The rotor of a small motor carries a screw-like pinion whose thrust changes direction with the rotation. This part keeps the front ball bearing from being pushed backward out of its seat.

The bearing is a 6202: 15 mm bore, 35 mm outside. Its rear face stands 0.2 mm proud of the hub around it. The hub has two M4 threads, 22.5 mm either side of the shaft's axis. Behind the bearing the shaft is 20 mm across and turns at 1,674 rpm; only the outer ring may be touched. Windings start 4 mm behind the bearing's face, at radii above 28.7 mm.

Thrust reaches 360 N at starting. The space is dry and closed, but warm from the motor. 6,000 are needed yearly.

A flat ring with two ears does this, and one stroke of a compound die makes it. I blank it from galvanised DX51D, 2.5 mm thick, which needs no later coating. Such sheet is commonly sold in 2 and 2.5 mm, and I take the thicker for the ears' sake. The plate ends 1.5 mm short of the windings.

The ring is 42 mm outside with a 30 mm opening. It overlaps the bearing's outer ring by 2.5 mm all round and stays clear of the turning inner ring and shaft. Because the bearing stands 0.2 mm proud, the plate meets it before the hub and clamps it.

Each ear carries half the thrust, 180 N, about 5 mm from the bearing's edge. On the 7.5 x 2.5 mm left beside the screw hole that is 900 / 7.8 = 115 MPa, below the yield of mild steel.

Tightening bends the ears harder than the thrust does. At 1.5 N·m an M4 screw pulls about 1,500 / (0.2 x 4) = 1,900 N, so the ears yield and come down the 0.2 mm onto the hub. The bearing is still held: with a yield of 200 MPa an ear gives way only at 200 x 7.8 / 5 = 312 N, and it goes on pressing with at least that, against its 180 N of thrust. In 2 mm sheet it would be only 200 x 5 / 5 = 200 N.

The 4.5 mm holes leave 3.75 mm of metal to the edge of the ears, one and a half thicknesses, so the die does not tear them. The ears end 28.5 mm from the axis, inside the windings.

The part in CadQuery (millimetres):

```python
"""Bearing plate."""

from math import dist, hypot
import cadquery as cq

CLEAR = {3: 3.4, 4: 4.5, 5: 5.5}
PLATE = (30, 42, 2.5)
PLATE_SCREWS = [(-22.5, 0), (22.5, 0)]

ears = cq.Workplane("XY").slot2D(dist(*PLATE_SCREWS) + 12, 12).extrude(PLATE[2])

plate = (
    cq.Workplane("XY")
    .circle(PLATE[1] / 2)
    .extrude(PLATE[2])
    .union(ears)
    .edges("|Z")
    .filter(lambda e: hypot(e.Center().x, e.Center().y) < PLATE[1] / 2 + 0.1)
    .fillet(3)
    .faces(">Z")
    .workplane(origin=(0, 0, 0))
    .hole(PLATE[0])
    .pushPoints(PLATE_SCREWS)
    .hole(CLEAR[4])
)

result = plate
```
